- Joins a compass needle to the jewel it turns on, and keeps it from leaving its pin when the case is turned over.
- Datum: the needle's upper face, on the axis, heights upward.
- Needle: steel, 0.4 mm thick, hole 4.5 mm. It must sit square and centred and never slip.
- Jewel: glass, 3.2 mm across, its body from 0.8 to 3.1 mm, with a boss above it tapering from 2.7 to 2.3 mm and ending at 3.4 mm. The pin pushes it upward. The jewel should show from above.
- Pin: 1 mm across, its point at 2.5 mm.
- Post under the pin: 2.6 mm across, top at −1.2 mm.
- Glass over everything at 4.0 mm. At least 2 mm of pin must stay inside the cap when it touches the glass.
- Light, not magnetic. 1,500 a year.

The pin's thrust comes from below, so the jewel is bonded in from below, in a 3.25 mm bore, against a 0.3 mm lip at the top. The lip carries the load and the adhesive only keeps the jewel from dropping out. A 2.8 mm eye in the lip shows the glass boss.

The cap ends at 3.4 mm, which leaves 0.6 mm to the glass. If the case is turned over it touches there with some 2.5 mm of pin still inside.

Underneath, a spigot tapers from 4.5 to 4.3 mm. The taper centres the needle, and the end is then staked over into a head 5.2 mm across and 0.25 mm thick. Staking wants a ductile brass, so it is C260, turned from rod. The spigot starts 0.91 mm long, which holds just the metal for the head.

The head ends 0.55 mm above the post. The body is 6 mm across, with a grooved foot and a top sloping in to 3.8 mm.

The part in OpenSCAD (millimetres):

```openscad
// Needle cap. The tapered spigot centres the needle, and is staked over under it

$fn = 96;

NEEDLE_T = 0.4;
NEEDLE_HOLE = 4.5;
CAP_D = 6;
CAP_H = 3.4;
CAP_FLANGE = [5.6, 0.6];
CAP_GROOVE = [5, 0.5];
CAP_WALL_H = 2;
CAP_TOP_D = 3.8;
CAP_SPIGOT_END = 4.3;
CAP_HEAD = [5.2, 0.25];
CAP_BORE = 3.25;
CAP_EYE = 2.8;
CAP_LIP = 0.3;
staked = true;

head_d = CAP_HEAD[0];
head_h = CAP_HEAD[1];
wall = pow((NEEDLE_HOLE + CAP_SPIGOT_END) / 2, 2) - pow(CAP_BORE, 2);
spigot_l = round(100 * (NEEDLE_T * (pow(NEEDLE_HOLE, 2) - pow(CAP_BORE, 2))
                        + head_h * (pow(head_d, 2) - pow(CAP_BORE, 2))) / wall) / 100;
groove_top = CAP_FLANGE[1] + CAP_GROOVE[1];

spigot = staked
    ? [
        [CAP_BORE / 2, -NEEDLE_T - head_h],
        [head_d / 2, -NEEDLE_T - head_h],
        [head_d / 2, -NEEDLE_T],
        [NEEDLE_HOLE / 2, -NEEDLE_T],
        [NEEDLE_HOLE / 2, 0]
    ]
    : [
        [CAP_BORE / 2, -spigot_l],
        [CAP_SPIGOT_END / 2, -spigot_l],
        [NEEDLE_HOLE / 2, 0]
    ];

cap = [
    [CAP_FLANGE[0] / 2, 0],
    [CAP_FLANGE[0] / 2, CAP_FLANGE[1]],
    [CAP_GROOVE[0] / 2, CAP_FLANGE[1]],
    [CAP_GROOVE[0] / 2, groove_top],
    [CAP_D / 2, groove_top],
    [CAP_D / 2, CAP_WALL_H],
    [CAP_TOP_D / 2, CAP_H],
    [CAP_EYE / 2, CAP_H],
    [CAP_EYE / 2, CAP_H - CAP_LIP],
    [CAP_BORE / 2, CAP_H - CAP_LIP]
];

rotate_extrude()
    polygon(concat(spigot, cap));
```
